- Carries the rating and serial data of a manipulator arm, on the outside of a gearbox.
- Seat: a milled flat, 96 mm long and 58 mm wide.
- Four M3 threads, 6 mm deep, stand at the corners of a 72 × 42 mm rectangle in the middle of the flat, the 72 mm along its length. Button heads are 5.7 mm across.
- Outdoors on a vehicle deck: rain, grit and gloved hands. No load.
- Two on each arm, 40 a year.

This is a flat label that must survive weather, so I cut it by laser from 1 mm 5052 sheet and anodise it. At 40 a year a stamping die would never pay, and the laser cuts outline and holes in one go.

A blank plate would carry no data, so I have the anodising dyed dark and then the rating and the arm's serial number laser-marked into it, before the plate is screwed on. The laser bleaches the dye, so the data show light on dark, and they lie in the anodised layer, where rain and gloves don't wipe them off.

The plate is 80 × 50 mm. That puts the edge 4 mm outside each hole's centre, so a 5.7 mm screw head lies wholly on the plate with just over 1 mm to spare. It also stays 8 mm inside the flat at each end.

The holes are 3.4 mm, which takes up small errors in the threads' places. Corners have a 2 mm radius so that they don't catch gloves.

CAD program (OpenSCAD, mm):

```openscad
// Type plate. Anodised and dyed dark, then laser-marked with the rating and the arm's serial number.

$fn = 96;

clear_3 = 3.4;
label = [80, 50, 1];     // length, width and thickness
label_holes = [72, 42];  // the holes' spacing
corner_r = 2;
eps = 0.01;

module corners(a, b) {
    for (i = [-1, 1], j = [-1, 1])
        translate([i * a / 2, j * b / 2, 0])
            children();
}

difference() {
    linear_extrude(label[2])
        offset(r = corner_r)
            square([label[0] - 2 * corner_r, label[1] - 2 * corner_r], center = true);

    corners(label_holes[0], label_holes[1])
        translate([0, 0, -eps])
            cylinder(d = clear_3, h = label[2] + 2 * eps);
}
```
